A gearmotor lies beside the lead screw that closes two fingers of a prosthetic hand, and a pair of identical gears carries its turning across at equal speed. The two parallel shafts are 11 mm apart, both 3 mm in diameter, and each stands 7 mm out of the same bearing block. A flat, 1 mm from the axis, covers at least the last 3.6 mm of each. The pair runs greased at up to 1670 rpm and passes 41 N mm at most, in both directions. Gears must come off for service. At two per hand, 60 are made a year.

Equal speed at 11 mm between shafts means a pitch diameter of 11 mm for both, which module 0.5 and 22 teeth give exactly. That count needs no profile shift, and one drawing serves both shafts.

The load is small: 41 / 5.5 = 7.5 N at the teeth, or about 15 MPa at the root of a 3 mm face. Width is thus set by easy alignment rather than strength.

A hub 8 mm across and 3.6 mm long sits over the shaft's flat and holds an M2 set screw at its middle. A 3 mm screw reaches from the flat to the hub's surface and ends flush. Teeth and hub together take 6.6 mm of the 7 mm shaft, which leaves 0.4 mm to the block.

The blank and its bore are turned in one chucking from 42CrMo4, so the teeth, hobbed afterwards, run true. The teeth are thinned for a little backlash.

The part in CadQuery (millimetres):

```python
"""Spur gear."""

import math
import cadquery as cq


def polar(radius, angle):
    return radius * math.cos(math.radians(angle)), radius * math.sin(math.radians(angle))


MOTOR_SHAFT_D = 3
MODULE, SPUR_TEETH, SPUR_W, SPUR_HUB_D, SPUR_HUB_L, BACKLASH = 0.5, 22, 3, 8, 3.6, 0.04
TAP_D, TAP_DEPTH = 2, 3.4


def gear_outline(teeth, module):
    """Involute teeth of 20 degrees and that module, the first on X."""
    pitch_r, pressure = module * teeth / 2, math.radians(20)
    base_r, root_r, tip_r = pitch_r * math.cos(pressure), pitch_r - 1.25 * module, pitch_r + module

    def involute(a):
        return math.tan(a) - a

    def half(r):
        """Half the angle that a tooth takes up at radius r."""
        at_pitch = (math.pi * module / 2 - BACKLASH) / (2 * pitch_r)
        return math.degrees(at_pitch + involute(pressure) - involute(math.acos(base_r / r)))

    radii, step = [base_r, pitch_r, tip_r], 360 / teeth
    profile = cq.Workplane("XY").moveTo(*polar(base_r, -half(base_r)))
    for k in range(teeth):
        at = k * step
        rise = [polar(r, at - half(r)) for r in radii]
        fall = [polar(r, at + half(r)) for r in radii[::-1]]
        profile = (
            profile.threePointArc(rise[1], rise[2])
            .lineTo(*fall[0])
            .threePointArc(fall[1], fall[2])
            .lineTo(*polar(root_r, at + half(base_r)))
            .lineTo(*polar(root_r, at + step - half(base_r)))
        )
        if k < teeth - 1:
            profile = profile.lineTo(*polar(base_r, at + step - half(base_r)))
    return profile.close()


hub = (
    cq.Workplane("XY", origin=(0, 0, SPUR_W))
    .circle(SPUR_HUB_D / 2)
    .extrude(SPUR_HUB_L)
    .faces(">Z")
    .chamfer(0.3)
)
shaft_bore = cq.Workplane("XY").circle(MOTOR_SHAFT_D / 2).extrude(SPUR_W + SPUR_HUB_L)
# The tapped hole runs from the side of the hub into the shaft's bore
screw_hole = (
    cq.Workplane("YZ", origin=(SPUR_HUB_D / 2, 0, SPUR_W + SPUR_HUB_L / 2))
    .circle(TAP_D / 2)
    .extrude(-TAP_DEPTH)
)

gear = (
    gear_outline(SPUR_TEETH, MODULE)
    .extrude(SPUR_W)
    .union(hub)
    .cut(shaft_bore)
    .cut(screw_hole)
)

result = gear
```
